Right wall of the equipment rack; 100 a year. Positions are (rearward, up), from the floor under its front rail screw.

- Rail, M6: (0, 461.75), (340, 461.75), (600, 461.75)
- Water tank's tray, M6: (270, 538), (490, 538)
- Shelf, M6: (420, 846), (600, 846)
- Brace, M6: (110, 858), (200, 858)
- Units, each on two level M5 screws: computer (130, 1050), pitch 276; switch (380, 1100), 146; router (540, 1100), 126; receiver (420, 740), 146
- Circuit board (180, 740): M3 on 160 × 90; its cover: M5, pitch 224
- Cable holes, 50 wide, at (30, 850) and (185, 540)

Units are fitted and removed from outside; nobody can hold a nut behind. Tank, shelf and units load the wall with 1,800 N in road shocks. The bay is damp.

A flat aluminium sheet does all of this: 5052, laser-cut, with no folds, since tray, shelf and brace stiffen it across. It stands damp without paint.

All the load leaves through three M6 screws. They don't share it evenly, since the tank sits toward the rear. But even all 1,800 N on one screw, over 6 × 3.04 mm, is 99 MPa of bearing pressure, against a yield of about 190 MPa for 5052-H32, so 3 mm sheet is ample. It also gives the pressed nuts a firm seat.

Those nuts answer the access problem. The units and the board's cover get 6.4 mm holes for M5 clinch nuts, and the board gets 4.2 mm holes for pressed standoffs, so everything screws on from outside. The structural screws get plain 6.6 mm holes.

The outline is 660 × 740 mm with 15 mm corners. It starts 22 mm below the rail screws, reaches 30 mm past the outer ones, and ends at 1,180 mm, 80 mm above the highest unit screws. The two 50 mm holes take rubber grommets, so no cable touches a cut edge.

CAD program (FreeCAD, mm):

```python
"""Signal wall. x runs rearward from 900 mm behind the front rail screw, y up from the floor, z inward."""

import FreeCAD as App
import Part
from FreeCAD import Vector

SHEET = 3.04
CLEAR = {3: 3.4, 4: 4.5, 5: 5.5, 6: 6.6, 8: 9, 10: 11, 12: 13.5}
CLINCH_HOLE = {4: 5.4, 5: 6.4, 6: 8.7}
BOTH = (-1, 1)
RAIL_H = 63.5
UNDER = 430
MID = UNDER + RAIL_H / 2
TUNNEL_SCREWS = (-560, -400)
RACK_SCREWS = (-900, -300)
RACK = (-930, -270, 440, 1180, 15)
SHELF_SCREWS = ((-480, 846), (-300, 846))
TANK_TRAY_SCREWS = ((-630, 538), (-410, 538))
BRACE_SCREWS = ((-790, 858), (-700, 858))
BOARD_AT = (-720, 740)
BOARD_PITCH = (160, 90)
COVER = (200, 130, 42)
BOX_EAR = (8, 15, 3)
BOXES = {  # y, z, length
    "Computer": (-770, 1050, 260),
    "Ethernet switch": (-520, 1100, 130),
    "Router": (-360, 1100, 110),
    "Satellite receiver": (-480, 740, 130),
}


def grid(us, vs):
    return [(u, v) for u in us for v in vs]


def rounded(u0, u1, v0, v1, r, t):
    box = Part.makeBox(u1 - u0, v1 - v0, t, Vector(u0, v0, 0))
    corners = [e for e in box.Edges if abs(e.Length - t) < 1e-6]
    return box.makeFillet(r, corners)


def holes(spots, d, depth):
    return [Part.makeCylinder(d / 2, depth + 2, Vector(u, v, -1)) for u, v in spots]


BOARD_HOLES = grid(*[(-p / 2, p / 2) for p in BOARD_PITCH])
COVER_SCREWS = [(k * (COVER[0] / 2 + 12), 0) for k in BOTH]
RACK_GROMMETS = [(-870, 850), (-715, 540)]


def box_screws():
    return [(y + k * (length / 2 + BOX_EAR[0]), z) for y, z, length in BOXES.values() for k in BOTH]


def plate(blank, t, *drilled):
    """A flat piece; drilled: (spots, diameter)."""
    drills = []
    for spots, d in drilled:
        drills += holes(spots, d, t)
    return blank.cut(drills)


WALL_SCREWS = [*SHELF_SCREWS, *TANK_TRAY_SCREWS, *BRACE_SCREWS]


def make_signal_wall():
    at = lambda spots: [(BOARD_AT[0] + u, BOARD_AT[1] + v) for u, v in spots]
    return plate(
        rounded(*RACK, SHEET),
        SHEET,
        (grid(RACK_SCREWS + TUNNEL_SCREWS[:1], [MID]) + WALL_SCREWS, CLEAR[6]),
        (box_screws(), CLINCH_HOLE[5]),
        (RACK_GROMMETS, 50),
        (at(BOARD_HOLES), 4.2),
        (at(COVER_SCREWS), CLINCH_HOLE[5]),
    )


result = make_signal_wall()
Part.show(result)
```
